When a crane lowers the core and coils into our transformer tank, nobody can see underneath. I want a guide on the tank floor at each of four points, so 4,800 a year.

Heights are from the floor, distances from the guide's axis. The guide enters a 22 mm hole in a foot plate 12 thick. The hole is countersunk at 90° to 32 on its underside. At rest that underside is 8 up. The plate comes down on rubber pads that are 10 thick before they are squeezed. From 20 up, the face of a steel channel stands 14 from the axis.

On the road, allow 1 g sideways on roughly 550 kg, or 5.4 kN. The holes have play, so one guide may take it all. It works in oil of up to 100 °C.

A plain peg with a cone does this. Its diameter of 20 leaves 1 mm of play all round in the hole and 4 mm to the channel beside it.

The cone narrows to 8 over the top 12 mm. With the countersink's 32 mm mouth it catches a foot that is up to 12 mm off. The straight part is 26 high, so it enters the 22 mm bore when the plate is still 21 above the floor. The load is therefore centred 11 mm before the pads touch and begin to drag.

The side load acts in the bore, about 16.5 above the floor: 5,400 × 16.5 / 785 = 113 MPa at the root, which S235 carries.

Bright bar already has the right diameter, so the lathe only cuts the cone and parts the peg off at 38. S235 welds readily to the floor.

CAD program (CadQuery, mm):

```python
"""Locator. Enters a hole in the active part's foot"""

import cadquery as cq

LOCATOR_D = 20
LOCATOR_H = 38
LOCATOR_CONE_H = 12

result = (
    cq.Workplane("XZ")
    .polyline(
        [
            (0, 0),
            (LOCATOR_D / 2, 0),
            (LOCATOR_D / 2, LOCATOR_H - LOCATOR_CONE_H),
            (4, LOCATOR_H),
            (0, LOCATOR_H),
        ]
    )
    .close()
    .revolve(360, (0, 0, 0), (0, 1, 0))
)
```
